- Job: close the rear of a small motor, hold its rear bearing and carry the sensors and amplifier.
- Datum: the housing's rear end and the shaft axis; rearward and up are positive.
- Housing bore 38.0. Four countersunk M3 screws on a 31 square pull through this piece.
- Bearing 5 x 16 x 5, from -4 to 1, free to slide. A spring washer of 0.8 working height behind it pushes with 15 N. Its inner ring is 8.5 across.
- Sensor board: back at -3.5, 20.4 bore, M2 screws 14.6 left and right of the axis.
- At +3, spacers with M2 studs at 11.2 left and right, at heights 9.2, -7.8 and -13.2; a reader with M2 screws at ±6.8, height -15.
- A 9.3 x 3.8 plug passes through, and afterwards its leads beside a 6.4 wide flat cable, centred 13.6 above the axis.
- A cap, 42 wide outside, slides on from behind and needs centring. A circuit board passes above 21.
- 600 a year.

Nearly every feature here is a position relative to the bearing, so I mill the piece from aluminium 6061-T6 with spigot, bearing seat and all holes in one set-up. Turning it over leaves only the thickness and the countersinks.

A 37.98 spigot enters the housing by 2.5. The 16 mm seat runs from a boss at -4.5 to a floor at 1.8, which holds bearing and washer. A 9 mm hole through the remaining 1.2 clears the inner ring.

The boss is 19.5 across and fits inside the sensor board's bore. Around it, a lozenge 1 high supports the board out to both screws.

The flange is 3 thick and 39 wide, and its edge centres the cap. It stops at 20.6, under the passing board. A 19 x 5.2 slot takes plug, leads and cable with room for a liner. The M2 threads go right through flange and spigot, which gives the spacers 5.5 of depth.

The model, in CadQuery:

```python
"""Rear bell. z = 0 lies on the body's end; the flange also pilots the rear cap"""

import math
import cadquery as cq

BOLT_SQUARE = 31
SLIP = 0.02
LEAD = 0.3                                      # lead-in chamfer
M2 = 2
M25 = 2.5
M3 = 3
CLEAR = {M2: 2.4, M25: 2.9, M3: 3.4}
BELL_L = 14.7
BODY_L = 50.8
BORE_D = 38
CHANNEL_FLOOR = 20.6
SUNK_HEAD_D = 5.6
REAR_SQUARE = 22.4
REAR_DROP = 2
REAR_BELL_W, REAR_BELL_T, REAR_BELL_RADII, REAR_SPIGOT_H = 39, 3, (3.6, 1.6), 2.5
REAR_BOSS_D, REAR_BOSS_H, SHAFT_HOLE_D = 19.5, 2, 9
LEAD_SLOT = (19, 5.2)
LEAD_SLOT_AT = 13.6
X_BODY = BELL_L
X_CAP = X_BODY + BODY_L
MOTOR_BEARING = (5, 8.5, 16, 5)                 # 625: bore, inner ring, outside, width
WAVE_H = 0.8
X_REAR_BEARING = 61.5
HALL_SCREW_R = 14.6
HALL_POST_D = 4.4
HALL_POST_H = 1
READER_SCREWS = (13.6, -15)
BOARD_SCREW_V = -7.8


def polar(r, angle):
    return r * math.cos(math.radians(angle)), r * math.sin(math.radians(angle))


def square(side, rise=0):
    return [(a * side / 2, rise + b * side / 2) for a, b in ((1, 1), (-1, 1), (-1, -1), (1, -1))]


def row(count, pitch, middle=0):
    return [middle + (k - (count - 1) / 2) * pitch for k in range(count)]


BOLTS = square(BOLT_SQUARE)
REAR_SCREWS = square(REAR_SQUARE, -REAR_DROP)
BOARD_SCREWS = [(u, BOARD_SCREW_V) for u in row(2, REAR_SQUARE)]
HALL_SCREWS = [(HALL_SCREW_R, 0), (-HALL_SCREW_R, 0)]
READER_HOLES = [(u, READER_SCREWS[1]) for u in row(2, READER_SCREWS[0])]


def turned(points):
    """A round piece, from the (diameter, z) corners of its half section."""
    half = cq.Workplane("XZ").polyline([(d / 2, z) for d, z in points]).close()
    return half.revolve(360, (0, 0, 0), (0, 1, 0))


def rear_bell_flange():
    """The flange, with its own corner radii below and above."""
    low, high = REAR_BELL_RADII
    return (
        cq.Workplane("XY")
        .center(0, (CHANNEL_FLOOR - REAR_BELL_W / 2) / 2)
        .rect(REAR_BELL_W, REAR_BELL_W / 2 + CHANNEL_FLOOR)
        .extrude(REAR_BELL_T)
        .edges("|Z and <Y").fillet(low)
        .edges("|Z and >Y").fillet(high)
    )


def hall_seat():
    """The lozenge that the Hall board lies on: the bearing boss, drawn out to a post at each screw."""
    boss_r, post_r = REAR_BOSS_D / 2, HALL_POST_D / 2
    lean = math.degrees(math.acos((boss_r - post_r) / HALL_SCREW_R))
    (boss_u, boss_v), (post_u, post_v) = polar(boss_r, lean), polar(post_r, lean)
    post_u += HALL_SCREW_R
    return (
        cq.Workplane("XY", origin=(0, 0, -REAR_SPIGOT_H))
        .moveTo(-boss_u, boss_v)
        .threePointArc((0, boss_r), (boss_u, boss_v))
        .lineTo(post_u, post_v)
        .threePointArc((HALL_SCREW_R + post_r, 0), (post_u, -post_v))
        .lineTo(boss_u, -boss_v)
        .threePointArc((0, -boss_r), (-boss_u, -boss_v))
        .lineTo(-post_u, -post_v)
        .threePointArc((-HALL_SCREW_R - post_r, 0), (-post_u, post_v))
        .close()
        .extrude(-HALL_POST_H)
    )


spigot_d, seat_d, mouth = BORE_D - SLIP, MOTOR_BEARING[2], -REAR_SPIGOT_H - REAR_BOSS_H
seat_end = X_REAR_BEARING + MOTOR_BEARING[3] + WAVE_H - X_CAP

spigot = turned([(0, 0), (spigot_d, 0), (spigot_d, LEAD - REAR_SPIGOT_H), (spigot_d - 2 * LEAD, -REAR_SPIGOT_H), (REAR_BOSS_D, -REAR_SPIGOT_H), (REAR_BOSS_D, mouth), (0, mouth)])
bore = turned([(0, mouth), (seat_d + 2 * LEAD, mouth), (seat_d, mouth + LEAD), (seat_d, seat_end), (SHAFT_HOLE_D, seat_end), (SHAFT_HOLE_D, REAR_BELL_T), (0, REAR_BELL_T)])

bell = rear_bell_flange().union(spigot).union(hall_seat()).cut(bore)
result = (
    bell.faces(">Z").workplane(origin=(0, 0, 0))
    .pushPoints([(0, LEAD_SLOT_AT)]).slot2D(*LEAD_SLOT).cutBlind(mouth - REAR_BELL_T)
    .pushPoints(REAR_SCREWS + BOARD_SCREWS + HALL_SCREWS + READER_HOLES).hole(M2)
    .pushPoints(BOLTS).cskHole(CLEAR[M3], SUNK_HEAD_D, 90)
)
```
